The film carriage of a pallet wrapper rides on a welded sleeve round a square mast, and this part closes the sleeve's right side. Take the mast's axis as datum. The tube is 110 mm square, and a cable duct 40 mm wide stands on its front face, which the sleeve must pass freely. Behind, 85 mm from the axis, the sleeve joins the two legs of a steel channel, 58 to 64 mm either side of the centreline. Ring plates 8 mm thick fit inside it at top and bottom and hold the guides, which need 291 mm between them. The carriage weighs 74 kg with its reel and hangs about 200 mm off the mast. Make 150 a year.

Half a sleeve in one folded sheet needs no seam at its corners. I use 4 mm S235, cut by laser and folded twice into a C, 162 mm from back to front and 291 mm high, the distance that the guides ask for.

- **Rear flange:** 30 mm, reaching from 80 to 50 mm off the centreline, so the channel's leg lands on it with room for a weld.
- **Front flange:** 50 mm, ending 30 mm from the centreline. That clears the duct by 10 mm.
- **Web:** its inner face is 76 mm from the centreline, 21 mm clear of the tube, so this side never touches the mast.

The overhung weight gives 726 N x 0.2 m = 145 N m. The web takes this edgewise over its 291 mm of height, so stress is low. The part has no holes: the guides are fixed to the ring plates, and everything else is welded.

CAD program (CadQuery, mm):

```python
"""Right slide side. x points forward, y to the left, z up from the lower edge; the mast's axis stands at x = 110, y = 0."""

import cadquery as cq

SLIDE_X, SLIDE_END, SLIDE_Y, SLIDE_T, SLIDE_Z, SLIDE_TOP, SLIDE_GAP = 25, 187, 80, 4, 597, 888, 30

SLIDE_H = SLIDE_TOP - SLIDE_Z
s = -1
r = SLIDE_T  # inner bend radius
bend = r + SLIDE_T  # outer bend radius

side = (
    cq.Workplane("XY")
    .moveTo(SLIDE_X, s * 50)
    .lineTo(SLIDE_X, s * (SLIDE_Y - bend))
    .tangentArcPoint((bend, s * bend))
    .lineTo(SLIDE_END - bend, s * SLIDE_Y)
    .tangentArcPoint((bend, -s * bend))
    .lineTo(SLIDE_END, s * SLIDE_GAP)
    .lineTo(SLIDE_END - SLIDE_T, s * SLIDE_GAP)
    .lineTo(SLIDE_END - SLIDE_T, s * (SLIDE_Y - bend))
    .tangentArcPoint((-r, s * r))
    .lineTo(SLIDE_X + bend, s * (SLIDE_Y - SLIDE_T))
    .tangentArcPoint((-r, -s * r))
    .lineTo(SLIDE_X + SLIDE_T, s * 50)
    .close()
    .extrude(SLIDE_H)
)

result = side
```
